Top cover for a battery cabinet, with no screws to be seen from above. It lies flush between the side walls' top flanges, 588 mm apart; a second battery would stand on the walls, not on it. Depths run from the cabinet's front, heights down from its top.

- Front: a rail with a 10 mm deep upper leg. Behind its face is a slot from 1.5 to 9.5 mm down; the slot's floor reaches back to 20 mm.
- Below the rail the flap's rim lies 13.5 mm down and reaches back to 24 mm.
- Rear: a wall with its outer face at 569 mm, and an 8 mm lip forward of it, 1.5 mm down. Behind each grommet the lip is cut away for 120 mm, down to 4.7 mm. The wall's side returns stand 585 mm apart, from 554 to 569 mm, and start 5.5 mm down. It has M5 nuts 12 mm down, ±90 and ±260 mm from the centreline. Screw heads with washers take 4.3 mm, and the cabinet ends at 575 mm.
- Two cable grommets with 110 x 32 mm necks, ±95 mm from the centreline at 539.5 mm. Their lower lips, 116 x 38 mm, reach 2.5 mm below the lid's sheet.

Dry room, 10,000 a year; we have no press for large panels.

To keep its top plain, the lid hooks in at the front and is screwed only at the rear. It is a folded pan of 1.5 mm DC01 steel, laser-cut and powder-coated, since no press takes its size.

Two noses, 7.1 mm high, stand out 6 mm in front, slide into the rail's 8 mm slot and hold the front down. The front flange rests on the slot's floor. At the rear a 22 mm flange covers the wall and has four 6 mm holes, which give M5 screws 1 mm for the scatter of the bends. Flange, washer and head take 5.8 of the 6 mm available.

The lid is 584 mm wide, which leaves 2 mm at each side. Flanges 18 mm deep stiffen the side edges. They are cut back to 9.5 mm over the flap's rim, which they would otherwise hit. At the rear they end 16 mm before the wall's lip, so the lid can move back 7 mm to free its noses and then lift. Moved back, they stay 2 mm short of the wall's side returns. If they ended only 8 mm before the lip, they would run 6 mm in between the returns, with only 0.5 mm at each side, and the scatter of the bends can use that up. Behind the flanges, over the last 25.5 mm, the lid is 576 mm wide, which leaves 6 mm at each side.

The part in CadQuery (millimetres):

```python
"""Lid. Its top lies on z = 0, and the cabinet's front on y = -287.5. Two noses slide into the top rail, and the rear flange is screwed on."""

import cadquery as cq

WIDTH = 650
DEPTH = 575
FRONT_Y = -DEPTH / 2
SHEET = 1.5
RELIEF = 4  # corner relief, from the outside of a fold
POST_W = 31
RAIL_H = 11
RAIL_TOP = 10
OPENING = WIDTH - 2 * POST_W
REAR_Y, REAR_RETURN = DEPTH / 2 - 6, 15  # the rear wall is recessed for its screw heads; its side returns reach forward
REAR_SCREW_X, REAR_SCREW_EDGE = (-260, -90, 90, 260), 12
LID_GAP, LID_FRONT_GAP = 2, 0.8
LID_SIDE, LID_REAR, LID_NOSE, LID_NOSE_PLAY, LID_NOSE_LEAD = 18, 22, 6, 0.9, 2
FLAP_RIM = 24
ENTRY_L = 120
ENTRY_W = 42
ENTRY_X = 95
ENTRY_Y = 252
ENTRY_LIP = 5
LOOSE = {4: 5, 5: 6}  # screw holes that take up the scatter of bends and mouldings


def folded(plane, u0, v0, u1, v1, t):
    """Section of sheet with its top at 0, folded down at u0 to v0 and at u1 to v1. The bends have an inner radius of t."""
    r = 2 * t
    return (
        plane.moveTo(u0, v0)
        .lineTo(u0, -r)
        .tangentArcPoint((u0 + r, 0), relative=False)
        .lineTo(u1 - r, 0)
        .tangentArcPoint((u1, -r), relative=False)
        .lineTo(u1, v1)
        .lineTo(u1 - t, v1)
        .lineTo(u1 - t, -r)
        .tangentArcPoint((u1 - r, -t), relative=False)
        .lineTo(u0 + r, -t)
        .tangentArcPoint((u0 + t, -r), relative=False)
        .lineTo(u0 + t, v0)
        .close()
    )


x, front, rear, ledge = OPENING / 2 - LID_GAP, FRONT_Y + RAIL_TOP + LID_FRONT_GAP, REAR_Y + SHEET, SHEET - RAIL_H
lid = folded(cq.Workplane("YZ"), front, ledge, rear, -LID_REAR, SHEET).extrude(x - RELIEF, both=True)

end = REAR_Y - REAR_RETURN - (LID_NOSE + 1) - LID_GAP  # short of the returns when the lid is moved back to free its noses
sides = folded(cq.Workplane("XZ", origin=(0, end, 0)), -x, -LID_SIDE, x, -LID_SIDE, SHEET)
lid = lid.union(sides.extrude(end - front - RELIEF))

tip, top = front - LID_NOSE, -SHEET - LID_NOSE_PLAY
for side_x in (-x, x - SHEET):  # notch for ledge and flap, and nose
    side = cq.Workplane("YZ", origin=(side_x, 0, 0))
    notch = (
        side.moveTo(front, -LID_SIDE)
        .rect(FRONT_Y + FLAP_RIM + LID_GAP - front, ledge + LID_SIDE, centered=False)
        .extrude(SHEET)
    )
    nose = (
        side.polyline([
            (tip, ledge), (front + RELIEF, ledge), (front + RELIEF, -RELIEF), (front, -RELIEF),
            (front, top), (tip + LID_NOSE_LEAD, top), (tip, top - LID_NOSE_LEAD),
        ])
        .close()
        .extrude(SHEET)
    )
    lid = lid.cut(notch).union(nose)

# The two oblong cable entries by the rear wall.
entries = (
    cq.Workplane("XY")
    .pushPoints([(-ENTRY_X, ENTRY_Y), (ENTRY_X, ENTRY_Y)])
    .slot2D(ENTRY_L - 2 * ENTRY_LIP, ENTRY_W - 2 * ENTRY_LIP)
    .extrude(-SHEET)
)
screws = (
    cq.Workplane("XZ", origin=(0, rear, 0))
    .pushPoints([(u, -REAR_SCREW_EDGE) for u in REAR_SCREW_X])
    .circle(LOOSE[5] / 2)
    .extrude(SHEET)
)
lid = lid.cut(entries).cut(screws)

result = lid
```
